Two of these stand on a mixer's motor plate and guide a flat plastic slider that stops the mixing head from twisting. Datum: the pillar's axis, and the plate's top as z = 0; mm.

- From below, an M8 guide screw rises 9 above the plate. The pillar is its nut and clamps the plate, so it must be held against turning while the screw is tightened.
- The slider is 4 thick, with its underside at z 36.5. Its slot is 4.2 wide, and it slides 2 each way along the slot. It must run freely but not lift off.
- Rotating parts pass 8.6 from the pillar's axis.
- The slider pushes sideways with up to 8 N.
- Greased, indoors.
- 6,000 a year.

A nut that is also a column suggests hexagon bar: a spanner holds it, and the flats need no milling. Stainless 303 turns well and needs no plating on the sliding surface. At 12 mm across flats the corners reach 6.9 mm, inside the 8.6 mm available.

The hexagon is 36.5 mm long, and its upper end is the shoulder on which the slider rests. Below, it is drilled 16.5 mm deep and tapped M8 for 11.5 mm, so the 9 mm of screw cannot bottom before the plate is clamped.

On top, a 4 mm journal fits the slot with 0.2 mm of play. Under 8 N at mid-slider its root sees about 8 x 2 / 6.3 = 2.5 MPa. A groove for an E-clip starts 4.2 mm above the shoulder, leaving the 4 mm slider 0.2 mm of freedom. The tip is chamfered.

CAD program (OpenSCAD, mm):

```openscad
// Pillar. Here z = 0 is the shoulder under the slider; the plate's top is at z = -36.5.

$fn = 96;
eps = 0.01;

PLATE_Z = 64;
PLATE_T = 4;
PLATE_TOP = PLATE_Z + PLATE_T;
GUIDE_THREAD = 8;
ECC_Z = PLATE_TOP - 1;
ECC_H = 33.5;
ECC_TOP = ECC_Z + ECC_H;
WEIGHT_T = 3;
SLIDER_Z = ECC_TOP + WEIGHT_T + 1;
SLIDER_T = 4;
SLIDER_PLAY = 0.2;
PIN_D = 4;
PIN_TIP = 2;
CLIP_GROOVE = 3.2;
PILLAR_HEX = 12;
PILLAR_H = SLIDER_Z - PLATE_TOP;
PILLAR_GRIP = SLIDER_T + SLIDER_PLAY;
PILLAR_TAPPED = 11.5;
PILLAR_DRILLED = 16.5;

// Revolves a half section of [radius, z] points about Z.
module turn(points) {
    rotate_extrude() polygon(points);
}

module tapped(d, pitch, thread_l, drilled) {
    core = (d - pitch) / 2;
    turn([
        [0, eps], [d / 2, eps], [d / 2, -thread_l], [core, -thread_l],
        [core, 0.36 * core - drilled], [0, -drilled]
    ]);
}

module pin() {
    r = PIN_D / 2;
    groove = CLIP_GROOVE / 2;
    end = PILLAR_GRIP + PIN_TIP;
    turn([
        [0, -1], [r, -1], [r, PILLAR_GRIP],
        [groove, PILLAR_GRIP], [groove, PILLAR_GRIP + 0.7], [r, PILLAR_GRIP + 0.7],
        [r, end - 0.3], [r - 0.3, end], [0, end]
    ]);
}

difference() {
    union() {
        translate([0, 0, -PILLAR_H])
            cylinder(h = PILLAR_H, d = PILLAR_HEX / cos(30), $fn = 6);
        pin();
    }
    translate([0, 0, -PILLAR_H])
        rotate([0, 180, 0])
            tapped(GUIDE_THREAD, 1.25, PILLAR_TAPPED, PILLAR_DRILLED);
}
```
